The base of a robot arm is hollow, with a motor and cables inside, and it is open to the floor. This part shuts it from below against dust and fingers.

- The opening has a milled recess, 177 mm square with 50.5 mm corners and 5.5 mm deep from the foot's face. The ledge round it is about 5 mm wide.
- Four M4 threads lie in the recess's floor, 62 mm to each side of the centre in both directions.
- The foot stands flat on a steel plinth, so nothing may project below it.
- There is no load beyond the part's own weight. Fitters take it off to reach the motor.
- Workshop air, sometimes damp under the foot.
- Yearly need: 1,000.

A flat lid with four holes is a laser-cut blank, with no tool to pay for. DC01 sheet is cheap, and zinc plating keeps it from rusting under the foot.

The depth of the recess sets the thickness. A 3 mm sheet leaves 2.5 mm below it, and an M4 button head is 2.2 mm high, so the screws stay 0.3 mm clear of the plinth without countersinks. The sheet is also stiff enough to lie flat on a bead of gasket between screws 124 mm apart.

The outline is 176 mm square with 50 mm corners, which gives 0.5 mm of play all round in the milled recess. The holes are 4.5 mm.

CAD program (build123d, mm):

```python
"""Bottom plate."""

import math
from dataclasses import dataclass
from build123d import *

UP = (0, 0, 1)
PITCH = {3: 0.5, 4: 0.7, 5: 0.8, 6: 1.0, 8: 1.25, 10: 1.0}
TAP_DRILL = {3: 2.5, 4: 3.3, 5: 4.2, 6: 5.0, 8: 6.8, 10: 9.0}
CLEAR = {3: 3.4, 4: 4.5, 5: 5.5, 6: 6.6, 8: 9.0}
POINT, SINK = math.tan(math.radians(20)) / 2, 2.24  # a drill's point and a countersink, by the diameter


def tangents(circles):
    """Where a line that runs anticlockwise round circles (u, v, r) leaves each and meets the next. A negative r is a hollow."""
    runs = []
    for (u0, v0, r0), (u1, v1, r1) in zip(circles, [*circles[1:], circles[0]]):
        a = math.atan2(v1 - v0, u1 - u0) - math.asin((r1 - r0) / math.hypot(u1 - u0, v1 - v0))
        runs.append(((u0 + r0 * math.sin(a), v0 - r0 * math.cos(a)), (u1 + r1 * math.sin(a), v1 - r1 * math.cos(a)), a))
    return runs


def outline(circles, inset=0.0, on=Plane.XY):
    """The closed wire of arcs and tangents round the circles, moved in by inset."""
    circles = [(u, v, r - inset if abs(r) > 1e-9 else 0) for u, v, r in circles]
    runs, edges = tangents(circles), []
    for (u, v, r), before, after in zip(circles, [runs[-1], *runs], runs):
        if r:
            turn = math.copysign((math.copysign(1, r) * (after[2] - before[2])) % math.tau, r)
            a = before[2] + turn / 2
            edges.append(Edge.make_three_point_arc(before[1], (u + r * math.sin(a), v - r * math.cos(a)), after[0]))
        edges.append(Edge.make_line(after[0], after[1]))
    return Wire(edges).moved(on.location)


def corners(points):
    """The circles that round the corners (u, v, r) of an anticlockwise polygon."""
    circles = []
    for a, (u, v, r), c in zip([points[-1], *points], points, [*points[1:], points[0]]):
        p, q = Vector(a[0] - u, a[1] - v).normalized(), Vector(c[0] - u, c[1] - v).normalized()
        centre = Vector(u, v) + (p + q) * (r / abs(p.cross(q).Z))
        circles.append((centre.X, centre.Y, math.copysign(r, q.cross(p).Z)))
    return circles


def oblong(u0, u1, v0, v1, r):
    return corners([(u0, v0, r), (u1, v0, r), (u1, v1, r), (u0, v1, r)])


def at_z(z):
    return Plane.XY.offset(z)


def slab(circles, plane, height, inset=0.0):
    return Solid.extrude(Face(outline(circles, inset, plane)), plane.z_dir * height)


def spun(profile, at=(0, 0, 0), out=UP):
    """A round body from (diameter, distance along out) pairs; its ends are closed to the axis."""
    points = [(0, profile[0][1]), *((d / 2, h) for d, h in profile if d), (0, profile[-1][1])]
    body = Solid.revolve(Face(Wire.make_polygon([(r, 0, h) for r, h in points])), 360, Axis.Z)
    return body.moved(Plane(at, z_dir=out).location)


def rod(d, start, end, at=(0, 0, 0), out=UP):
    return spun([(d, start), (d, end)], at, out)


def four(u, v, centre=(0, 0)):
    return [(centre[0] + a * u, centre[1] + b * v) for a, b in ((1, 1), (-1, 1), (-1, -1), (1, -1))]


def on(plane, points):
    return [plane.from_local_coords((u, v, 0)) for u, v in points]


@dataclass
class Holes:
    """Holes that start at the points. kind: drill, ream, tap (d is the thread), sink (d is the screw) or spot (flat, from depth above the points)."""

    name: str
    out: tuple
    points: list
    d: float
    depth: float
    kind: str = "drill"

    def drilled(self):
        """Diameter and depth of the drilled hole."""
        if self.kind == "tap":
            return TAP_DRILL[self.d], self.depth + 3 * PITCH[self.d]
        return {"ream": (round(self.d - (0.2 if self.d > 5 else 0.1), 1), self.depth + 1), "sink": (CLEAR.get(self.d), self.depth)}.get(self.kind, (self.d, self.depth))

    def solids(self):
        core, deep = self.drilled()
        profile = [(0, -deep - core * POINT), (core, -deep)]
        if self.kind == "spot":
            profile = [(self.d, 0), (self.d, self.depth)]
        elif self.kind == "sink":
            profile += [(core, (core - SINK * self.d) / 2), (SINK * self.d + 0.4, 0.2)]
        else:
            profile += [(core, -self.depth), (self.d, -self.depth)] * (self.kind != "drill") + [(self.d, 1)]
        return [spun(profile, p, self.out) for p in self.points]


def machine(cuts):
    for cut in cuts:
        add(cut.solids(), mode=Mode.SUBTRACT)


def plate(circles, thick, holes=(), slots=(), cuts=()):
    """A flat piece on z = 0. holes: (u, v, d); slots: outlines."""
    with BuildPart() as piece:
        add(slab(circles, Plane.XY, thick) if len(circles) > 1 else rod(2 * circles[0][2], 0, thick))
        for u, v, d in holes:
            with Locations((u, v, thick)):
                Hole(d / 2, thick)
        for slot in slots:
            add(slab(slot, at_z(-1), thick + 2), mode=Mode.SUBTRACT)
        machine(cuts)
    return piece.part


def sized(points, d):
    return [(u, v, d) for u, v in points]


BOTTOM, BOTTOM_THICK, BOTTOM_SCREWS = oblong(-88, 88, -88, 88, 50), 3, four(62, 62)


@dataclass
class Sheet:
    """A laser-cut plate. holes: (u, v, d); slots: outlines; taps: (thread, places)."""

    circles: list
    thick: float
    holes: list = ()
    slots: list = ()
    taps: list = ()

    def threads(self):
        return [Holes("threads", UP, on(at_z(self.thick), places), m, self.thick + 2 * PITCH[m], "tap") for m, places in self.taps]

    def part(self):
        return plate(self.circles, self.thick, self.holes, self.slots, self.threads())


BOTTOM_PLATE = Sheet(BOTTOM, BOTTOM_THICK, sized(BOTTOM_SCREWS, CLEAR[4]))

result = BOTTOM_PLATE.part()
```
